The bodywork frame of a demolition machine has two upright walls of 4 mm steel sheet, and four of these feet fix them to the machine, one at each end of each wall. The frame with all that hangs on it weighs about 80 kg. Allow five times that for jolts, shared by the four feet.

Each foot stands on a level steel seat with two M10 threads, 32 mm apart along the wall and 27 mm out from its outer face. At the rear the seat is only 80 mm long in the wall's direction. The frame has to come off for major repairs. We need 240 a year, all alike, for left and right.

A flat plate welded along the wall's foot is enough. It is S355, 60 × 46 × 8 mm, with two 11 mm holes for M10 bolts, so the whole frame lifts off when they are undone.

The load per foot is 80 kg × 9.81 × 5 / 4 = 1 kN. It acts 27 mm from the bolts, which bends the plate with 27 Nm. Across the bolt holes 38 mm of width is left, and at 8 mm thick that makes about 65 MPa. The thickness also keeps the foot flat while it is welded to thin sheet.

The 60 mm length fits the 80 mm seat at the rear with 10 mm to spare at each end, and gives the thin wall a long weld. The plate runs 19 mm on past the bolts so their heads sit fully on it. The holes lie symmetrically along its length, so one piece turned round serves both walls. It is laser-cut and painted with the frame.

The model, in FreeCAD:

```python
"""Wall foot. The origin is midway between the bolt holes, on the underside; x runs along the wall, whose outer face is at y = -27.
WALL_IN (the wall's inner face) and WALL_FOOT_Y (the bolts) are measured from the machine's middle."""

import FreeCAD as App
import Part
from FreeCAD import Vector

CLEAR = {3: 3.4, 4: 4.5, 5: 5.5, 6: 6.6, 8: 9, 10: 11, 12: 13.5, 16: 17.5, 20: 22}
WALL_IN = 165
WALL_T = 4
WALL_FOOT, WALL_FOOT_T, WALL_FOOT_Y, WALL_FOOT_SCREWS = (60, 46), 8, 196, (-16, 16)

length, width = WALL_FOOT
plate = Part.makeBox(length, width, WALL_FOOT_T, Vector(-length / 2, WALL_IN + WALL_T - WALL_FOOT_Y, 0))
holes = [Part.makeCylinder(CLEAR[10] / 2, WALL_FOOT_T + 2, Vector(k, 0, -1)) for k in WALL_FOOT_SCREWS]

result = plate.cut(holes)
Part.show(result)
```
